- Separates a chiller's electronics, in front, from its wet tank bay, and carries the 230 x 72 power board.
- Datum: floor, middle of the front; x right, y back, z up (mm).
- Front uprights: rear faces at y = 50, M4 clearance holes at x = -129 and 101, z = 425 and 443.
- Side panels: inner faces at x = ±139; top flanges, underside z = 453, M3 clearance holes at (±129, 60).
- Drip tray: floor z = 268, front rim y = 94 to 96.4, side rims outside x = ±134, all up to z = 280. Bosses at (±104, 110), top z = 274, pass M4 screws into press nuts in the steel deck below.
- Board: centre x = 8, z = 378; six M3 posts at 110 x 62 pitch.
- Protective earth: two pressed M4 studs, facing the front, at x = -122; z = 395 for the mains lead, z = 365 for the compressor's.
- Solenoid valve, 140 g, behind: feet at y = 99, x = 53 and 97, z = 385, M4.
- A 12 mm hose crosses at x = 126, z = 290; cables cross in 20 mm grommets.
- Splashes of coolant from behind, drips from above. 2,000 a year.

Splashes come from behind and drips from above, so wall and roof are one sheet with no seam between them. The wall stands at y = 98 to 99 and the roof runs forward at z = 453 to a lip 34.5 mm deep, which screws to the uprights.

The wall ends at z = 277, inside the tray and below its rim, so water running down the rear face drips into the tray. The lower corners are notched over the side rims, and one corner also passes the hose. Two feet 20 mm wide fold back onto the bosses.

The hose notch runs out to the sheet's edge, so the wall goes in past a hose that is already fitted. Left open, it would let splashes through: above the tray's rim it is 18 mm high and 21 mm wide, from x = 118 to the side panel, and the 12 mm hose leaves about 265 mm2 of that open, below the power board. A closed-cell foam pad 29 x 29 x 6 mm therefore shuts it, glued to the rear face over x = 110 to 139 and z = 277 to 306. Its 11 mm hole grips the hose and is slit down to the lower edge, where water doesn't run in; its lower outer corner is cut away, 5 mm wide and 3 mm high, over the tray's side rim. The pad goes on once wall and hose are in place, before the side panel shuts off the access.

The sheet is 275 mm wide and carries only a board and a small valve, so 1 mm galvanised DX51D is enough; its folds stiffen it. Laser cutting makes the many holes in one step. Press nuts and pressed standoffs let board and valve be fitted from one side each. Two pairs of slots in the lip form bridges for cable ties.

The part in CadQuery (millimetres):

```python
"""Board carrier. Wall and roof between the electrics and the wet bay; its lower edge drips into the tray"""

import cadquery as cq

SIDES = (-1, 1)
HALF = 140
THIN = 1                                      # sheet; every inside radius is one thickness
SIDE_TOP = 454
POST = {-1: -119, 1: 91}                      # inner edges of the side panels' front posts; the uprights, or cheeks, reach FRONT_GAP further in
FRONT_GAP = 0.5
CHEEK = {s: POST[s] - s * FRONT_GAP for s in SIDES}
CHEEK_BACK = 50
CHEEK_SCREW = {s: CHEEK[s] + s * 10.5 for s in SIDES}
DECK_TOP = 265
GAUGE_X = 126
GAUGE_FOOT = 290
WALL_Y, WALL_FEET, TIE_X, TIE_Z = 99, [(s * 104, 110) for s in SIDES], (50, -60), 441    # the carrier's wet face, its feet, its tie bridges
POWER_BOARD_AT = (8, 378)
POWER_POSTS = [(POWER_BOARD_AT[0] + x, POWER_BOARD_AT[1] + z) for x in (-110, 0, 110) for z in (-31, 31)]
EARTH_STUDS = [(-122, 395), (-122, 365)]
WALL_GROMMETS = [(-60, 325), (5, 436), (50, 436)]
GROMMET_D = 20
WALL_BUSH = (106, 436)
TRAY_HALF = HALF - 2.5
TRAY_RIM = 15
TRAY_BOSS = 9
BOSS_TOP = DECK_TOP + TRAY_BOSS
HOSE_D = 12
GAS_VALVE_AT = (75, 355)
GAS_VALVE_FEET = [(GAS_VALVE_AT[0] + s * 22, GAS_VALVE_AT[1] + 30) for s in SIDES]
NUT_HOLE, CLEARANCE = {3: 4.2, 4: 5.4}, {4: 4.5}


def block(a, b):
    """A box between two opposite corners."""
    size = [abs(q - p) for p, q in zip(a, b)]
    middle = tuple((p + q) / 2 for p, q in zip(a, b))
    return cq.Workplane("XY").box(*size).translate(middle)


def holes(plane, origin, points, d, reach=4):
    """Cutters for holes through the sheet that lies at this plane."""
    return cq.Workplane(plane, origin=origin).pushPoints(points).circle(d / 2).extrude(reach, both=True)


lip, y, top, half = CHEEK_BACK, WALL_Y - THIN / 2, SIDE_TOP - THIN, HALF - 2.5
lip_end, foot_end = top - THIN / 2 - 34, BOSS_TOP + THIN / 2 + 10

# Lip, roof and wall
carrier = (
    cq.Workplane("YZ", origin=(-half, 0, 0))
    .moveTo(lip, lip_end)
    .lineTo(lip, top - 2 * THIN)
    .tangentArcPoint((lip + 2 * THIN, top), relative=False)
    .lineTo(WALL_Y - 2 * THIN, top)
    .tangentArcPoint((WALL_Y, top - 2 * THIN), relative=False)
    .lineTo(WALL_Y, BOSS_TOP + 3)
    .lineTo(WALL_Y - THIN, BOSS_TOP + 3)
    .lineTo(WALL_Y - THIN, top - 2 * THIN)
    .tangentArcPoint((WALL_Y - 2 * THIN, top - THIN), relative=False)
    .lineTo(lip + 2 * THIN, top - THIN)
    .tangentArcPoint((lip + THIN, top - 2 * THIN), relative=False)
    .lineTo(lip + THIN, lip_end)
    .close()
    .extrude(2 * half)
)

# Feet, and the lower corners clear of the tray rim
for s, (x, screw) in zip(SIDES, WALL_FEET):
    foot = (
        cq.Workplane("YZ", origin=(x - 10, 0, 0))
        .moveTo(WALL_Y - THIN, foot_end)
        .lineTo(WALL_Y - THIN, BOSS_TOP + 2 * THIN)
        .tangentArcPoint((WALL_Y + THIN, BOSS_TOP), relative=False)
        .lineTo(screw + 7, BOSS_TOP)
        .lineTo(screw + 7, BOSS_TOP + THIN)
        .lineTo(WALL_Y + THIN, BOSS_TOP + THIN)
        .tangentArcPoint((WALL_Y, BOSS_TOP + 2 * THIN), relative=False)
        .lineTo(WALL_Y, foot_end)
        .close()
        .extrude(20)
    )
    carrier = carrier.union(foot).cut(
        block((s * (TRAY_HALF - 4), y - 1, BOSS_TOP), (s * HALF, y + 1, DECK_TOP + TRAY_RIM + 1))
    )

# Notch for the gauge hose; a slit foam pad, glued to the wet face, shuts it round the hose
carrier = carrier.cut(
    block((GAUGE_X - HOSE_D / 2 - 2, y - 1, BOSS_TOP), (HALF, y + 1, GAUGE_FOOT + HOSE_D / 2 + 2))
)

# Tie bridges
carrier = carrier.cut(
    cq.Workplane("XZ", origin=(0, lip + THIN / 2, 0))
    .pushPoints([(x, TIE_Z + s * 3.5) for x in TIE_X for s in SIDES])
    .rect(5, 3)
    .extrude(THIN, both=True)
)

# Holes in the wall
for places, d in (
    (POWER_POSTS, NUT_HOLE[3]),
    (EARTH_STUDS, 4),
    ([*WALL_GROMMETS, WALL_BUSH], GROMMET_D),
    (GAS_VALVE_FEET, NUT_HOLE[4]),
):
    carrier = carrier.cut(holes("XZ", (0, WALL_Y, 0), places, d))

# Fixings to the cheeks, the sides and the deck
cheek_screws = [(CHEEK_SCREW[s], z) for s in SIDES for z in (425, 443)]
side_screws = [(s * 129, CHEEK_BACK + 10) for s in SIDES]
carrier = (
    carrier
    .cut(holes("XZ", (0, CHEEK_BACK, 0), cheek_screws, NUT_HOLE[4]))
    .cut(holes("XY", (0, 0, SIDE_TOP - THIN), side_screws, NUT_HOLE[3]))
    .cut(holes("XY", (0, 0, BOSS_TOP), WALL_FEET, CLEARANCE[4]))
)

result = carrier
```
